Pilots reach the battery of this flying wing through a lid on top of the nose, and they open it with bare hands. In mm: x from the centre line, y aft from the nose, z up from the thrust line.

- The opening runs from the nose piece, whose edge lies near y = 4 in the middle and y = 19 at the sides, to y = 150. It is 77 wide, narrows to 55 at the rear, and has a ledge 0.65 under the outer skin. The skin's crown is near z = 41.
- In front, two sills at x = ±17 have undersides at z = 26 and are open behind y = 11.
- At the rear, a sprung bolt slides 4 mm fore and aft under a fixed keeper. Its guide is 17.8 wide, with its top at z = 36.5. An M3 knob stands up from it at y = 143.5. Two tenons on the guide's side walls rise 1 above its top, from y = 136.5 to 140.5.
- A video transmitter's bracket, 26 square, hangs under the lid at y = 80 with its back at z = 38. Two slots through it, at x = ±5.1, are 1.4 wide and 7.2 long. The transmitter gives off about 2 W and needs air.
- An antenna with a 3 mm stem stands at y = 118.5.

It flies at up to 180 km/h. Keep it light. We make 150 a year.

The lid has to hold at both ends and open without a tool. Two tongues, 3 mm wide, hook under the sills. The rear end is held by the bolt, whose knob stands through a slot 7.1 mm long. The slot lets an M3 screw move by 4.1 mm. Two thin upright fins at the rear give the fingers a grip.

It is printed in PLA, standing on its rear edge with supports, and its skin is 0.55 mm thick. A gap of 0.45 mm all round lets it tip up and be drawn off. The sides lean outward, square to the fuselage's skin.

Under the skin stand the seats for the fittings. A flat pad roofs the bolt's guide and runs forward round the antenna's 3.2 mm hole. Two ribs, 1.2 mm thick, form the seat at z = 38, with small tabs that locate the bracket.

Three sunken ramps open just behind the transmitter, at y = 101, and rise aft to the surface. They let warm air out into the stream.

CAD program (CadQuery, mm):

```python
"""Front hatch."""

import math
import cadquery as cq

GAP = 0.3                   # between prints that slide
GLUE = 0.1                  # a side, in glued sockets
ROOT_X = 88
TIP_X = 374.5
LEAD_Y, CHORD_Z = 153, 1.5
ROOT_CHORD, TIP_CHORD = 160, 101.5
TRAIL_THICK = 0.9
MH45 = [(0, 0, 0), (0.6, 1.1, -0.76), (1.5, 1.9, -1.2), (4.6, 3.5, -2.1), (9.4, 4.86, -2.83), (15.7, 5.86, -3.26),
        (27.6, 6.52, -3.32), (41.6, 6.11, -2.88), (56.6, 4.77, -2.2), (71.4, 2.8, -1.48), (84.8, 1.03, -0.84),
        (94.7, 0.13, -0.36), (100, 0, 0)]


def smooth(points):
    """A fair curve through (station, value) points that never overshoots them."""
    ts, vs = zip(*points)
    steps = [b - a for a, b in zip(ts, ts[1:])]
    rates = [(b - a) / h for a, b, h in zip(vs, vs[1:], steps)]
    inner = [3 * (g + h) / ((g + 2 * h) / p + (2 * g + h) / q) if p * q > 0 else 0
             for p, q, g, h in zip(rates, rates[1:], steps, steps[1:])]
    slopes = [rates[0], *inner, rates[-1]]

    def value(t):
        k = min(max(sum(s <= t for s in ts) - 1, 0), len(steps) - 1)
        h, u = steps[k], (t - ts[k]) / steps[k]
        return ((1 + 2 * u) * vs[k] + u * h * slopes[k]) * (1 - u) ** 2 + ((3 - 2 * u) * vs[k + 1] + (u - 1) * h * slopes[k + 1]) * u * u
    return value


section_height = smooth([(-math.sqrt(s / 100), low / 100) for s, _, low in MH45[:0:-1]] + [(math.sqrt(s / 100), up / 100) for s, up, _ in MH45])


def chord(x):
    return ROOT_CHORD + (TIP_CHORD - ROOT_CHORD) * (x - ROOT_X) / (TIP_X - ROOT_X)


def wing_z(x, y, side):
    """Height of the wing's upper (1) or lower (-1) face."""
    share = min((y - LEAD_Y) / chord(x), 1)
    return CHORD_Z + chord(x) * section_height(side * math.sqrt(share)) + side * share * TRAIL_THICK / 2


def along_root(x, side, first=0):
    """The stretch of a guide line that follows the wing's root section."""
    return [(y, x, wing_z(ROOT_X, y, side)) for y in (159, 164, 171, 180, 195, 215, 240, 265, 290, 305)[first:]]


CROWN = [(-4, 8, 27.5), (17, 8, 33.9), (37, 8, 37.8), (60, 8, 40.3), (85, 8, 41.2), (118, 8, 41.5), (170, 8, 40.8), (200, 8, 38.8),
         (235, 7.5, 35.2), (258, 7, 32.6), (300, 6.7, 25.2), (330, 6.3, 20.7), (353, 5.7, 19.3)]
CREASE = [(-4, 19, 24.5), (17, 19, 30.8), (37, 19, 34.7), (60, 19, 37.3), (85, 19.3, 38.6), (118, 19.5, 39.3), (170, 19.5, 38.4),
          (208, 18.5, 35.2), (258, 17, 29.4), (300, 16, 21.3), (330, 14.2, 14.8), (353, 12.4, 12.5)]
FLANK = [(-4, 26, 21.6), (40, 27, 31.6), (85, 28, 34.3), (125, 28, 34.8), (170, 28.5, 34), (226, 26, 28), (258, 23.5, 25.3),
         (295, 21, 18), (330, 16.8, 12.1), (353, 14.4, 10.4)]
SHOULDER = [(-4, 34, 18), (40, 38, 26), (85, 40, 27.3), (125, 41, 27.5), (170, 42, 25), (226, 38, 19), (258, 32, 16.5),
            (295, 27, 10.5), (330, 20.4, 7.3), (353, 16.5, 6.9)]
WAIST = [(-4, 38.2, 14.6), (40, 44, 19.8), (85, 49.5, 22.5), (120, 50.5, 21.5), (145, 53.5, 19.3), (170, 56, 16), (226, 53, 13.5),
         (258, 49, 9.5), (295, 42, 4.8), (330, 27, 3.3), (353, 17.5, 3.2)]
FILLET = [(-4, 40.2, 11), (40, 47.9, 14.5), (85, 55, 16), (120, 56, 15), (141, 58.5, 12.5), (153, 63, 8.6), (162, 68, 8.6),
          *along_root(70, 1, 3), (330, 44, 1.5), (353, 24, 1.9)]
STUB = [(-4, 41.3, 7.5), (40, 50.1, 10), (85, 57.8, 9), (120, 59.5, 9.5), (141, 64, 7.5), (148, 68.5, 6.2), (153, 76, 5.2), (156, 82, 5.5),
        *along_root(86, 1, 1), (330, 66, 1.4), (353, 42, 1.4)]
RIM = [(-4, 42.5, 4), (40, 51.7, 5.2), (85, 58.3, 4.6), (120, 61, 5), (131, 63.5, 5), (141, 69, 4.6), (147.5, 75.5, 3.9), (151.3, 83, 3.4),
       (153, 88, 3.3), (156, 97.5, 4.7), *along_root(104, 1, 1), (330, 88, 1.4), (353, 62, 1.3)]
LOW_RIM = [(-4, 42.5, 0.5), (40, 51.7, 0), (85, 58.3, -2), (120, 61, -1.8), (131, 63.5, -1.4), (141, 69, -0.8), (147.5, 75.5, -0.3), (151.3, 83, 0.1),
           (153, 88, 0.2), (156, 97.5, -0.6), *along_root(104, -1, 1), (330, 88, 0.2), (353, 62, -0.1)]
LOW_STUB = [(-4, 41.2, -1.3), (40, 49.5, -5), (85, 57, -8), (120, 58.5, -8), (141, 63.5, -4.8), (148, 68.5, -2.5), (153, 76, -1.1), (156, 82, -1.1),
            *along_root(86, -1, 1), (330, 66, 0.1), (353, 42, -0.3)]
LOW_FILLET = [(-4, 40, -2.3), (40, 46, -8.8), (85, 52.5, -14.5), (120, 54, -15), (141, 57.5, -11), (153, 63, -5.4), (162, 68, -3.9),
              *along_root(70, -1, 3), (330, 44, -0.3), (353, 24, -1.5)]
LOW_WAIST = [(-4, 35, -2.5), (40, 39, -11.6), (85, 43.5, -20), (120, 45.5, -22), (160, 52, -19), (200, 54, -14), (258, 52, -7.5),
             (300, 43, -3), (330, 28, -3), (353, 17.5, -3.2)]
BILGE = [(-4, 28, -1), (40, 30, -13), (85, 32, -21.5), (120, 33, -24), (160, 36, -24.5), (200, 37, -23.5), (258, 34, -17.5),
         (300, 28, -10.5), (330, 20, -8.3), (353, 16.2, -8.2)]
HOLLOW = [(-4, 18, 0), (40, 19, -12), (85, 20, -20.5), (120, 20, -23), (160, 20, -24), (200, 20, -23.5), (258, 19, -19.5),
          (300, 16.5, -14.5), (330, 13.1, -14), (353, 11.8, -13.9)]
KEEL = [(-4, 6, -2), (16, 6.5, -10.5), (40, 7, -18), (85, 8, -26), (120, 8, -29), (160, 8, -30), (200, 8, -29.5), (258, 7, -25),
        (300, 6, -20.4), (330, 5, -18.8), (353, 4.3, -17.7)]
GUIDES = [(smooth([(y, x) for y, x, _ in line]), smooth([(y, z) for y, _, z in line])) for line in
          (CROWN, CREASE, FLANK, SHOULDER, WAIST, FILLET, STUB, RIM, LOW_RIM, LOW_STUB, LOW_FILLET, LOW_WAIST, BILGE, HOLLOW, KEEL)]
CHINE = smooth([(-4, 1), (40, 1), (110, 0), (353, 0)])      # so far a sharp chine stands out; it runs aft from the nose's corners and fades
TAB_LONG = 7
TAB_HIGH = 1.1
NOSE_CURVE = [(0, 10.7), (15, 12.9), (27, 17.2), (36, 22.2), (43, 27.8), (48.5, 33.8), (52.6, 39.4), (60, 52)]     # the face in plan, on the thrust line
NOSE_RAKE = 16
NOSE_BROW = 1.7
HATCH_WALL = 0.55
HATCH_GAP = 0.45
HATCH_X, FRONT_HATCH_END = 38.3, 150
FRONT_HATCH = [(HATCH_X, -12, 13, 0), (HATCH_X, 35, 24.8, 150), (HATCH_X, 70, 28, 300), (HATCH_X, 118, 28.9, 12), (27.5, FRONT_HATCH_END, 34.7, 6)]
HATCH_LEAN = 30
GRIP_X, GRIP_THICK, GRIP_R = 19.4, 1.2, 8
SILL_X, SILL_Y, SILL_Z = (15.6, 18.6), 11.2, 26       # the front hatch's two tongues hook under sills beside the camera's window
FRONT_KNOB_Y = 143.5
LOCK_Z, BOLT_TRAVEL = 36.5, 4
RUNNER_THICK = 1.2
SPRING_WIDE = 12
RUNNER_X = SPRING_WIDE / 2 + GAP + RUNNER_THICK
GUIDE_FRONT = 3.5
GUIDE_WALL = 1.2
GUIDE_PLAY = 0.2
GUIDE_WIDE = 2 * (RUNNER_X + GUIDE_PLAY + GUIDE_WALL)
GUIDE_TENON, GUIDE_TENON_HIGH = (3, 7), 1       # so far ahead of the knob, the guide's tenons stand in notches of the hatch
ANTENNA_Y = 118.5
HATCH_RAMPS = [((101, -6.5, 6.5, 35.8), (121, -6.5, 6.5, 41.1)), ((101, 8.3, 19, 35.3), (121, 9, 17, 40.4))]
HATCH_DIMPLE = [(88, 25.7, 26.3, 35.2), (101, 20.8, 26.8, 33.4), (120, 18.9, 19.5, 39.4)]
VTX_Y = 80
VTX_SEAT = 38
VTX_RIB_X, VTX_RIB_THICK = 5.1, 1.2


def slab(xs, ys, zs):
    """A box between three pairs of faces."""
    return (cq.Workplane()
            .box(*[abs(b - a) for a, b in (xs, ys, zs)])
            .translate(tuple(sum(pair) / 2 for pair in (xs, ys, zs))))


def prism(plane, corners, start, end):
    """A polygon on a plane, drawn out along the normal."""
    return cq.Workplane(plane).workplane(offset=start).polyline(corners).close().extrude(end - start)


def ramp(rows, side=1, wall=0):
    """An air ramp sunk in the skin; with a wall, the trough that holds it."""
    return cq.Solid.makeLoft([cq.Wire.makePolygon([(side * (x0 - wall), y, z - wall), (side * (x1 + wall), y, z - wall),
                                                   (side * (x1 + wall), y, 46), (side * (x0 - wall), y, 46)], close=True)
                              for y, x0, x1, z in rows], True)


def trough(rows, side, wall):
    """The walls of a ramp, which stop short of its mouth to let the air through."""
    (y, x0, x1, z), (tip_y, _, tip_x, tip_z) = rows
    return ramp([(y + math.copysign(0.5, tip_y - y), x0, x1, z), (tip_y, tip_x - x1 + x0, tip_x, tip_z)], side, wall)


def spline(poles):
    """A cubic B-spline that starts and ends on its poles."""
    spans = len(poles) - 3
    knots = [0] * 3 + list(range(spans + 1)) + [spans] * 3
    points = []
    for k in range(spans):      # the curve's point at each knot, by de Boor's scheme
        near = poles[k:k + 4]
        for r in (1, 2, 3):
            near = [a + (b - a) * ((k - knots[k + r + j]) / (knots[k + 4 + j] - knots[k + r + j]))
                    for j, (a, b) in enumerate(zip(near, near[1:]))]
        points.append(near[0])
    points.append(poles[-1])
    tangents = [(poles[1] - poles[0]) * 3, (poles[-1] - poles[-2]) * 3]
    return cq.Edge.makeSpline(points, tangents=tangents, parameters=[float(k) for k in range(spans + 1)], scale=False)


def body_poles(y, depth):
    """The left half of the section at y, so deep under the skin."""
    skin = [cq.Vector(x(y), 0, z(y)) for x, z in GUIDES]
    drift = [cq.Vector(x(y + 1) - x(y - 1), 0, z(y + 1) - z(y - 1)) * 0.5 for x, z in GUIDES]
    ring = [cq.Vector(0, 0, skin[0].z), *skin, cq.Vector(0, 0, skin[-1].z)]
    inward = [cq.Vector(b.z - a.z, 0, a.x - b.x).normalized() for a, b in zip(ring, ring[1:])]
    poles = []
    for pole, move, a, b in zip(skin, drift, inward, inward[1:]):
        steep = math.hypot(1, move.dot((a + b).normalized()))
        poles.append(pole + (a + b) * (depth * steep / (1 + a.dot(b))) + cq.Vector(0, y, 0))
    middle = (skin[7].z + skin[8].z) / 2
    for k in range(4, 12):      # where the stub runs thin, the two faces keep apart
        side = 1 if k < 8 else -1
        poles[k] = cq.Vector(poles[k].x, y, middle + side * max(side * (poles[k].z - middle), 0.2))
    return poles[:8], cq.Vector(poles[7].x + CHINE(y), y, middle), [cq.Vector(poles[7].x, y, poles[8].z), *poles[9:]]


def skin_outline(upper, chine, lower):
    right = lambda poles: [cq.Vector(-p.x, p.y, p.z) for p in poles[::-1]]
    side = [*upper[1:], chine]
    return cq.Wire.assembleEdges([spline(right(upper[:2]) + upper[:2]), spline(side),
                                  spline([chine, *lower] + right([chine, *lower])), spline(right(side))])


def body_section(y, depth):
    return skin_outline(*body_poles(y, depth))


def hull(y0, y1, depth=0):
    """The fuselage between two stations as one solid, so deep under the skin; the stubs stand over for trimming."""
    fine = [y0 + (y1 - y0) * k / 400 for k in range(401)]
    width = GUIDES[7][0]
    run = [0]
    for a, b in zip(fine, fine[1:]):
        run.append(run[-1] + math.hypot(b - a, 0.6 * (width(b) - width(a))))
    station, count = smooth(list(zip(run, fine))), max(round(run[-1] / 6), 6)
    return cq.Solid.makeLoft([body_section(station(run[-1] * k / count), depth) for k in range(count + 1)])


def ahead_of_nose(behind=0):
    """All that lies ahead of the nose's raked face, moved aft by so much."""
    rake, low = math.tan(math.radians(NOSE_RAKE)), -30
    face = [(x, y + behind) for x, y in NOSE_CURVE]
    x = face[-1][0]
    outline = (cq.Workplane(origin=(0, -rake * low, low))
               .spline([(-x, y) for x, y in face[:0:-1]] + face)
               .lineTo(x, -30).lineTo(-x, -30).close())
    return cq.Solid.extrudeLinear(cq.Face.makeFromWires(outline.val()), cq.Vector(0, -rake, 1) * 85)


def hatch_wedge(seam, grow=0):
    """All that lies within a hatch's seam, grown by so much. Its sides lean out, square to the skin."""
    lean, low = math.tan(math.radians(HATCH_LEAN)), 10
    corners = [cq.Vector(x - (z - low) * lean, y, low) for x, y, z, _ in seam]
    outline = cq.Wire.makePolygon([*corners, cq.Vector(-90, corners[-1].y, low), cq.Vector(-90, corners[0].y, low)], close=True)
    if grow:
        outline = outline.offset2D(grow, "intersection")[0]
    foot = cq.Face.makeFromWires(outline)
    for corner, (*_, radius) in zip(corners, seam):
        if radius:
            nearest = min(foot.Vertices(), key=lambda v: (v.Center() - corner).Length)
            foot = foot.fillet2D(radius + grow, [nearest])
    wedge = cq.Workplane(obj=cq.Solid.extrudeLinear(foot, cq.Vector(lean, 0, 1) * 42))
    return wedge.intersect(wedge.mirror("YZ"))


def locating_tabs(x, thick, y, z, way=1):
    """A pair of tabs that rise (or hang) from z; their rear ends are ramps, to print without support."""
    corners = [(y, -0.5), (y, TAB_HIGH), (y + TAB_LONG - TAB_HIGH, TAB_HIGH), (y + TAB_LONG, 0), (y + TAB_LONG, -0.5)]
    return both_sides("YZ", [(y, z + way * high) for y, high in corners], x - thick / 2, x + thick / 2)


def both_sides(plane, corners, start, end):
    return [prism(plane, corners, side * start, side * end) for side in (1, -1)]


def grip(x, corners):
    """A thin fin on a hatch; the last corner, where its slope meets its top, is rounded."""
    return (cq.Workplane("YZ", origin=(x, 0, 0))
            .polyline(corners).close()
            .extrude(GRIP_THICK / 2, both=True)
            .edges(cq.selectors.NearestToPointSelector((x, *corners[-1])))
            .fillet(GRIP_R))


def hatch(seam, span, grips, solids, knob_y, way):
    """A hatch cut from the skin, with its grips, what stands under it, the slot for its knob and the notches for its guide; way is where its bolt points."""
    room = cq.Workplane(obj=hull(span[0] - 1, span[1] + 1, HATCH_WALL))
    for solid in solids:
        room = room.cut(solid)
    lid = cq.Workplane(obj=hull(*span))
    for fin in grips:
        lid = lid.union(fin)
    slot = (cq.Workplane(origin=(0, knob_y - way * BOLT_TRAVEL / 2, LOCK_Z - 1))
            .slot2D(BOLT_TRAVEL - 0.3 + 3.4, 3.4, 90)
            .extrude(10))
    lid = lid.intersect(hatch_wedge(seam, -HATCH_GAP)).cut(room).cut(slot)
    notch = [knob_y - way * behind for behind in (GUIDE_TENON[0] - GLUE, GUIDE_TENON[1] + GLUE)]
    for side in (1, -1):
        lid = lid.cut(slab((side * (GUIDE_WIDE / 2 - GUIDE_WALL - GLUE), side * (GUIDE_WIDE / 2 + 1)), notch,
                           (LOCK_Z - 1, LOCK_Z + GUIDE_TENON_HIGH + GLUE)))
    return lid


def make_front_hatch():
    end = FRONT_HATCH_END
    grips = [grip(x, [(119, 36), (end + 1, 36), (end + 1, 49), (142, 49.3)]) for x in (GRIP_X, -GRIP_X)]
    pad_y = (ANTENNA_Y - 3.5, FRONT_KNOB_Y + GUIDE_FRONT - GAP)     # the roof of the bolt's guide, which runs on forward past the antenna's hole
    pad = slab((-GUIDE_WIDE / 2, GUIDE_WIDE / 2), pad_y, (LOCK_Z, 45))
    tongues = both_sides("YZ", [(SILL_Y - 2.2, SILL_Z - 2.1), (SILL_Y + 2, SILL_Z - 2.1), (SILL_Y + 11, 34), (SILL_Y + 0.5, 34),
                                (SILL_Y + 0.5, SILL_Z - 0.25), (SILL_Y - 2.2, SILL_Z - 0.6)], *SILL_X)
    ribs = both_sides("YZ", [(VTX_Y - 13, VTX_SEAT), (VTX_Y + 13, VTX_SEAT), (VTX_Y + 19, 42), (VTX_Y - 13, 42)],
                      VTX_RIB_X - VTX_RIB_THICK / 2, VTX_RIB_X + VTX_RIB_THICK / 2)
    ribs += locating_tabs(VTX_RIB_X, VTX_RIB_THICK, VTX_Y - TAB_LONG / 2, VTX_SEAT, -1)
    ramps = [(HATCH_RAMPS[0], 1), (HATCH_RAMPS[1], 1), (HATCH_RAMPS[1], -1)]
    troughs = [trough(*r, 1) for r in ramps] + [ramp(HATCH_DIMPLE, side, 1) for side in (1, -1)]
    part = hatch(FRONT_HATCH, (-2, end + 3), grips, [pad, *tongues, *ribs, *troughs], FRONT_KNOB_Y, 1)
    part = part.cut(ahead_of_nose(NOSE_BROW + HATCH_GAP))
    for hollow in [ramp(*r) for r in ramps] + [ramp(HATCH_DIMPLE, side) for side in (1, -1)]:
        part = part.cut(hollow)
    return part.cut(cq.Workplane(origin=(0, ANTENNA_Y, 30)).circle(1.5 + GLUE).extrude(15))


result = make_front_hatch()
```
